Something must pull the two pine rails of a wooden step ladder onto the ends of the bottom step, and the owner must be able to tighten it again when the wood has dried.

It runs level through both rails. Flat seats on their outer faces stand 257.3 mm to each side of the ladder's middle. Its axis is 3.25 mm above the underside of the 19 mm thick step, in a groove 6 mm wide and 6 mm deep. The holes in the rails are 5.2 mm, and a washer 1.2 mm thick lies on each seat.

Worst case: a foot carries 445 N, acting 29 mm outboard of the step's bearing, and tries to lever the rail off about the step's upper edge. Whatever tightens it must not fall off in years of use. Damp sheds, no maintenance beyond a spanner; 20,000 a year.

The foot's moment is 445 × 29 = 12.9 N·m, and the axis lies 15.75 mm below the step's upper edge, so the pull is about 820 N. An M5 thread has 14.2 mm² of stress area: 58 MPa, which soft steel takes easily.

I use 4.5 mm C10C wire, straightened, cut to 530 mm and zinc plated. M5 threads are rolled on both ends; rolling raises the metal from 4.5 to 5 mm, so nothing is cut away and thin wire serves. With a nut at each end, two spanners take up the joint and the wire needs no head.

Each thread is 20 mm long. About 12 mm of it lies inside the seat, ready for when the rails shrink. The tips stand about 1.8 mm out of the nuts and are peened to 6.5 mm after tightening. The nuts can still be screwed inward but can't come off.

The model, in CadQuery:

```python
"""Bottom step rod.

Modelled along Z, with its origin at the ladder's middle; in the ladder it lies level.
In the sums for its length, y and z are the ladder's: rearward and up.
"""

import cadquery as cq
import math

BOARD = 19
LEAN = 17
RAIL_W = 67
FIRST_STEP, PITCH = 310, 305  # along the frame
TOP_STEP_L = 310
TAPER = 45
HOUSING = 4.7  # depth of the rails' grooves at mid height; the shoulder under a step is 4 deep
WIRE = 4.5
THREAD = 5
THREAD_L = 20
ROD_TIP, ROD_PEEN_D = 2, 6.5  # ROD_TIP stands out of the nut before peening
NUT_H = 4.7
ROD_SUNK = 3.25
BIG_SEAT_X = 7
ROD_WASHER = (5.3, 25.4, 1.2)
COS, SIN, TAN = math.cos(math.radians(LEAN)), math.sin(math.radians(LEAN)), math.tan(math.radians(LEAN))
SLOPE = TAPER / 2 / PITCH
SPLAY = math.atan(SLOPE)
HALF = BOARD / 2 / math.cos(SPLAY)


def on_rail(z, behind=RAIL_W / 2):
    """The point at height z that lies so far behind the climbing face."""
    return z * TAN + behind / COS, z


def rail_x(y, z):
    """Half the distance between the rails' middles."""
    return FOOT_X - (y * SIN + z * COS) * SLOPE


STEP_Z = FIRST_STEP * COS - BOARD  # underside
FOOT_X = TOP_STEP_L / 2 - HOUSING + HALF + (FIRST_STEP + 4 * PITCH) * SLOPE
ROD_SEAT = rail_x(*on_rail(STEP_Z + ROD_SUNK)) + BIG_SEAT_X
ROD_GRIP = 2 * (ROD_SEAT + ROD_WASHER[2] + NUT_H)
ROD_L = round(ROD_GRIP + 2 * ROD_TIP)

end = ROD_GRIP / 2
tip = ROD_L / 2 - end

wire = cq.Workplane("XY").circle(WIRE / 2).extrude(end, both=True)
thread = cq.Workplane("XY", origin=(0, 0, end)).circle(THREAD / 2).extrude(-(THREAD_L - tip))
peen = (
    cq.Workplane("XY", origin=(0, 0, end))
    .circle(ROD_PEEN_D / 2)
    .extrude(tip * (THREAD / ROD_PEEN_D) ** 2)
)
rod_end = thread.union(peen)

result = wire.union(rod_end).union(rod_end.mirror("XY"))
```
